This vessel bathes an upright gel film in stain, then dries it with 75 °C air; 400 a year. Datum is the loading slot's centre: x right, y back, z from the bench. The film holder hangs within x ±64.5, y ±10, down to z 63.5; the film tops out at z 151, and the holder's grip seats level at z 188.7. A 20 mm square air tube stands behind it at x 0. A shelf at z 160, open over x ±69.5, y -16 to 36.5, has M3 threads at (±80, -10) and (±80, 20). A 15.8 mm air nozzle enters the rear at x 0, z 177; a 16 mm exhaust leaves at x 54, z 175, falling 2.5°. Below go M6 elbows at (-58, 0) and (22, 0), and an M10 overflow at (38, 24). M3 level probes enter the rear at x -50 and -25, z 155. A 4 mm lock bolt enters left at y 5, z 175. A 2 mm polypropylene top, open for the holder, is welded on the rim; its underside lies at z 185.3 at y 0 and rises 6° to the rear. Baths: 350 ml at most, acid or alkaline.

Polypropylene stands the acid, the buffer and the warm air, and an exhaust tube of the same plastic can be welded on. I mould it with 3 mm walls round the well and 0.6° of draft, open at the top for a straight pull.

Bath volume sets the well's section: 130 x 23 mm at the mouth, close round the holder, with a bay behind for the air tube. With the holder and the tube in it, that takes a little under 300 ml to probe height, which covers the film. The floor falls 2° to the left port, so the bath drains out. The probes sit in a recess 5.5 mm deeper than the well, away from the holder.

Above the shelf the vessel widens rearwards into a head for the air ports. Its ledge, at z 163, is the overflow's edge and lies 6 mm below the nozzle. A raised lip at the front gives the grip its level seat. Threaded and cross holes are drilled in a jig.

The model, in CadQuery:

```python
"""Chamber."""

from math import radians, tan
import cadquery as cq

TOP_Z, SLOPE = 192, 6
WALL = 3
DRAFT = 1
SEAM_DRAFT = 0.6
LEDGE = 160
STAIN_Y = -3
SEAT_Z, SEAT_LIP = 188.7, (56, -13.8)
WELL, WELL_Z, FALL, HEAD_BACK, BOSS_H, ROOF_T, FOAM = (65, 11.5), 56, 2, 33, 6, 2, 2
FLANGE_X, HOLDER_EYE, BRACKET_HOLES = 85, (5, 175), [(80, -15), (80, 15)]
CHAMBER_SCREWS = [(s * x, HOLDER_EYE[0] + y) for s in (-1, 1) for x, y in BRACKET_HOLES]
DRAINS, OVERFLOW, OVERFLOW_Z = [(-58, 0), (22, 0)], (38, 24), 147
AIR_IN = (0, 177)
AIR_OUT = (54, 175)
AIR_D = 16
EXHAUST_FALL = 2.5
PROBES, PROBE_BACK = [(-50, 155), (-25, 155)], 17
PORT_THREADS = [10] + [8] * 5
XY, SIDE, FACE = "XY", "YZ", "XZ"  # heights along +z, +x and -y


def top_z(y):
    return TOP_Z + y * tan(radians(SLOPE))


def lean(height, angle=DRAFT):
    return abs(height) * tan(radians(angle))


def block(x0, x1, y0, y1, z0, z1, taper=0, r=0):
    """A block that narrows by taper on its way from z0 to z1."""
    ends = []
    for less in (0, lean(z1 - z0, taper)):
        s = cq.Sketch().rect(abs(x1 - x0) - 2 * less, abs(y1 - y0) - 2 * less)
        if r:
            s = s.vertices().fillet(r - less)
        ends.append(s)
    return (
        cq.Workplane(XY, origin=((x0 + x1) / 2, (y0 + y1) / 2, z0))
        .placeSketch(ends[0], ends[1].moved(cq.Location((0, 0, z1 - z0))))
        .loft(ruled=True)
    )


def posts(spots, d, z0, z1, taper=0, plane=XY):
    """Round posts that narrow by taper on their way from z0 to z1."""
    seats = cq.Workplane(plane).workplane(offset=z0).pushPoints(spots)
    if not taper:
        return seats.circle(d / 2).extrude(z1 - z0)
    cone = cq.Solid.makeCone(
        d / 2,
        d / 2 - lean(z1 - z0, taper),
        abs(z1 - z0),
        cq.Vector(0, 0, 0),
        cq.Vector(0, 0, 1 if z1 > z0 else -1),
    )
    return seats.eachpoint(lambda loc: cone.moved(loc), True)


RIM = cq.Plane(
    origin=(0, 0, top_z(STAIN_Y) - WALL - 0.7 * FOAM),
    xDir=(1, 0, 0),
    normal=(0, -tan(radians(SLOPE)), 1),
)
SUMP = cq.Plane(
    origin=(*DRAINS[0], WELL_Z),
    xDir=(0, 1, 0),
    normal=(-tan(radians(FALL)), 0, 1),
)
EXHAUST = cq.Plane(
    origin=(AIR_OUT[0], HEAD_BACK, AIR_OUT[1]),
    xDir=(1, 0, 0),
    normal=(0, 1, -tan(radians(EXHAUST_FALL))),
)
CHAMBER_HOLES = [
    ([AIR_IN], AIR_D, -HEAD_BACK - 4, 1 - HEAD_BACK, FACE),
    ([(0, 0)], AIR_D, 5, -1, EXHAUST),
    ([OVERFLOW], PORT_THREADS[0], OVERFLOW_Z, LEDGE + WALL, XY),
    (DRAINS, 6, WELL_Z - WALL - BOSS_H, WELL_Z + WALL, XY),
    ([HOLDER_EYE], 4.6, -WELL[0] - 4, 1 - WELL[0], SIDE),
    (PROBES, 3.2, -PROBE_BACK - WALL, 1 - PROBE_BACK, FACE),
]


def well(wall=0):
    """The room for the bath, with a bay for the down tube and a recess for the probes; its floor falls to the first port."""
    x, y = WELL
    below = cq.Workplane(SUMP).workplane(offset=-wall).rect(400, 400).extrude(-50)
    return (
        block(-x - wall, x + wall, -y - wall, y + wall, LEDGE, WELL_Z - 5, SEAM_DRAFT, 3 + wall)
        .union(block(-11.5 - wall, 11.5 + wall, 0, HEAD_BACK + wall, LEDGE, WELL_Z - 5, SEAM_DRAFT, 2 + wall))
        .union(block(-58 - wall, -17 + wall, 0, PROBE_BACK + wall, LEDGE, PROBES[0][1] - 12 - wall, SEAM_DRAFT, 2 + wall))
        .cut(below)
    )


(x, y), weir = WELL, LEDGE + WALL
room = well()
mouth = room.faces(">Z").wires().toPending().extrude(WALL, combine=False)
above = cq.Workplane(RIM).workplane(offset=-ROOF_T).rect(400, 400).extrude(50)

result = (
    well(WALL)
    .union(block(-FLANGE_X, FLANGE_X, -20, HEAD_BACK + 5.5, LEDGE, weir, r=4))
    .union(block(-x - 4, x + 4, -y - 4, HEAD_BACK + 4, weir, 200, SEAM_DRAFT, 7))
    .union(posts(DRAINS, 11, WELL_Z + 1, WELL_Z - WALL - BOSS_H, DRAFT))
    .union(posts([OVERFLOW], 15.5, LEDGE, OVERFLOW_Z, DRAFT))
    .cut(room)
    .cut(mouth)
    .cut(block(-x, x, -y, HEAD_BACK, weir, 200, -SEAM_DRAFT, 3))
    .cut(block(3 - x, x - 3, 0, y - 0.5, weir - 2, weir, -45))  # leads the holder off the ledge
    .cut(above)
    # locates the chamber top, and gives the handle a level seat
    .union(block(-SEAT_LIP[0], SEAT_LIP[0], SEAT_LIP[1], -y - 0.4, SEAT_Z - 6, SEAT_Z, SEAM_DRAFT))
    .cut(posts(DRAINS, 5, 0, WELL_Z + 5))
    .cut(posts([OVERFLOW], PORT_THREADS[0] - 1, weir, OVERFLOW_Z, SEAM_DRAFT))
    .cut(posts(CHAMBER_SCREWS, 3.6, LEDGE, weir))
)

# Holes that are drilled afterwards, in a jig.
for spots, d, z0, z1, plane in CHAMBER_HOLES:
    result = result.cut(posts(spots, d, z0, z1, plane=plane))
```
